In a tray stacker each new tray rises into the bottom of the stack, pushes four of these parts aside, and is then held by them. Measure from the hinge pin's axis, toward the stack and up.
- Pin: 10 mm stainless, turning with the part, between blocks 162 mm apart.
- Wall: 10 mm plate, its faces at 17 and 27 mm. Its window is 166 mm long, from 5 to 46 mm up.
- Tray side: at 30 mm. The part must reach well under the tray, and clear that line when open.
- It needs a firm stop at both ends of its swing and must fall shut by its own weight.
- A torsion spring, 8 mm long on a 13 mm coil, sits on the pin within the part's length.
- Load 50 N. Card rubs on it; no paint.
- 120 a year.

Both stops can come from the wall, so the part is one angle of 3 mm 304 sheet, laser cut, folded once and welded to the pin.

Shut, its upper leg lies on the window's sill and reaches 50 mm from the axis, 20 mm under the tray. Open at 50°, the tail meets the wall's outer face. The tip is then 1.7 mm outside the tray's side, and the weight still lies on the stack's side of the pin, so the flap falls shut.

The bend's inner radius is 4 mm, less than the pin's 5, so the pin beds on both legs. Notches 12 mm long at both ends bare the pin for the spring, and let one flap serve either hand.

With 50 N at the tip, 23 mm past the wall, bending is 1,150 / 240 mm³, about 5 MPa.

CAD program (build123d, mm):

```python
"""Retainer flap."""

from functools import cache
from math import cos, radians, sin
from build123d import *

SIDE_D = 203
RETAINER_D = 220
RETAINER_PIN = 10
FLAP_L, FLAP_T, FLAP_R, FLAP_REACH, FLAP_NOTCH, RETAINER_SWING = 160, 3, 4, 50, (12, 14), 50
FLAP_FACE = RETAINER_PIN / 2 + FLAP_T


def slab(outline, t, r=0, plane=Plane.XY, mode=Mode.ADD):
    """A plate of thickness t about the plane, its corners rounded by r."""
    with BuildSketch(plane) as sketch:
        Polygon(*outline, align=None)
        if r:
            fillet(sketch.vertices(), r)
    extrude(sketch.sketch, t / 2, both=True, mode=mode)


def span(x, y):
    return [(x[0], y[0]), (x[1], y[0]), (x[1], y[1]), (x[0], y[1])]


def about(middle, size):
    return middle - size / 2, middle + size / 2


def folded(line, t, r, x, frame=Plane.XY):
    """Sheet along x. Its outer face follows the line of (y, z) corners; the metal lies to the left of it, and bends have the inner radius r."""
    points = [Vector(p) for p in line]
    ways = [(b - a).normalized() for a, b in zip(points, points[1:])]
    lefts = [Vector(-w.Y, w.X) for w in ways]
    inner = [p + (a + b) * (t / (1 + a.dot(b))) for p, a, b in zip(points, lefts[:1] + lefts, lefts + lefts[-1:])]
    with BuildSketch(Plane(frame.origin + frame.x_dir * x[0], frame.y_dir, frame.x_dir)) as section:
        Polygon(*((p.X, p.Y) for p in points + inner[::-1]), align=None)
        for k in range(1, len(points) - 1):
            turns_left = ways[k - 1].cross(ways[k]).Z > 0
            for corner, radius in ((inner[k], r + t * (not turns_left)), (points[k], r + t * turns_left)):
                fillet(section.vertices().sort_by_distance(corner)[0], radius)
    extrude(section.sketch, x[1] - x[0], dir=frame.x_dir)


FLAP_TAIL = (RETAINER_D - SIDE_D + RETAINER_PIN / 2 * cos(radians(RETAINER_SWING))) / sin(radians(RETAINER_SWING))
FLAP_LINE = [(FLAP_REACH, FLAP_FACE), (-FLAP_FACE, FLAP_FACE), (-FLAP_FACE, -FLAP_TAIL)]


@cache
def make_retainer_flap():
    with BuildPart() as p:
        folded(FLAP_LINE, FLAP_T, FLAP_R, about(0, FLAP_L))
        for x in about(0, FLAP_L):
            slab(span(about(x, 2 * FLAP_NOTCH[0]), (-FLAP_REACH, FLAP_NOTCH[1])), 4 * FLAP_TAIL, 1.5, mode=Mode.SUBTRACT)
    return p.part


result = make_retainer_flap()
```
